Please design the cross shaft that hangs the stamp's printing plate in its yoke; 12,000 a year. Positions are from the centre plane, right positive.

The yoke's legs are 2 mm thick, with outer faces at ±40.5 mm. The plate's ears are centred at ±33.5 mm and can shift 0.3 mm sideways. Between them the shaft also runs through guide slots in the frame. All holes and slots are 4.2 mm wide.

As the plate turns, the shaft moves 6.9 mm along the legs' slots, so nothing may pinch the legs. A careless push puts 100 N on each leg, which the ears pass on to the paper.

It goes in from the right. The left end takes an M3 large washer, 0.8 mm thick, and a push-on clip for a 3 mm shaft, 1.3 mm high. Ink may reach it.

The load bends the shaft between leg and ear, an arm of 6.3 mm at worst. At 4 mm diameter that gives 100 × 6.3/6.28 = 100 MPa, low for 23MnB4 bolt steel. Drawn wire is straight and round enough to slide as it comes, so the piece is only cold-headed and nickel-plated.

A domed head, 7 × 2 mm, spans the slot's width on the right. The full 4 mm runs for 82 mm, to 1 mm beyond the left leg, so both legs bear on full diameter. There a shoulder stops the washer, and that 1 mm of end play leaves the legs free however hard the clip is pushed on.

The 3 mm tip is 4 mm long. Washer and clip take 2.1 mm of it, and the chamfered end stands out to start the clip.

The part in FreeCAD (millimetres):

```python
"""Axle. It ties the yoke to the frame and carries the die. Its shoulder stops washer and clip short of the yoke.

Z = 0 is under the head, 40.5 mm to the right of the centre plane; Z points to the right.
"""

import math

import FreeCAD as App
import Part
from FreeCAD import Vector

AXLE_END = 45.5
TIP_D = 3
AXLE_D = 4
YOKE_X = 40.5
AXLE_HEAD, END_PLAY = (7, 2), 1

d, h = AXLE_HEAD
rim = 0.3
lead = 0.4
length = YOKE_X + AXLE_END
shoulder = -2 * YOKE_X - END_PLAY

# The dome is a spherical cap centred on the axis
rise = h - rim
dome_r = ((d / 2) ** 2 + rise**2) / (2 * rise)
half_angle = math.asin(d / 2 / dome_r) / 2
dome_mid = Vector(dome_r * math.sin(half_angle), 0, h - dome_r * (1 - math.cos(half_angle)))

# Half section, revolved about Z
outline = Part.makePolygon([
    Vector(0, 0, h),
    Vector(0, 0, -length),
    Vector(TIP_D / 2 - lead, 0, -length),
    Vector(TIP_D / 2, 0, lead - length),
    Vector(TIP_D / 2, 0, shoulder),
    Vector(AXLE_D / 2, 0, shoulder),
    Vector(AXLE_D / 2, 0, 0),
    Vector(d / 2, 0, 0),
    Vector(d / 2, 0, rim),
])
dome = Part.Arc(Vector(d / 2, 0, rim), dome_mid, Vector(0, 0, h)).toShape()
section = Part.Face(Part.Wire(outline.Edges + [dome]))
result = section.revolve(Vector(0, 0, 0), Vector(0, 0, 1), 360)

Part.show(result)
```
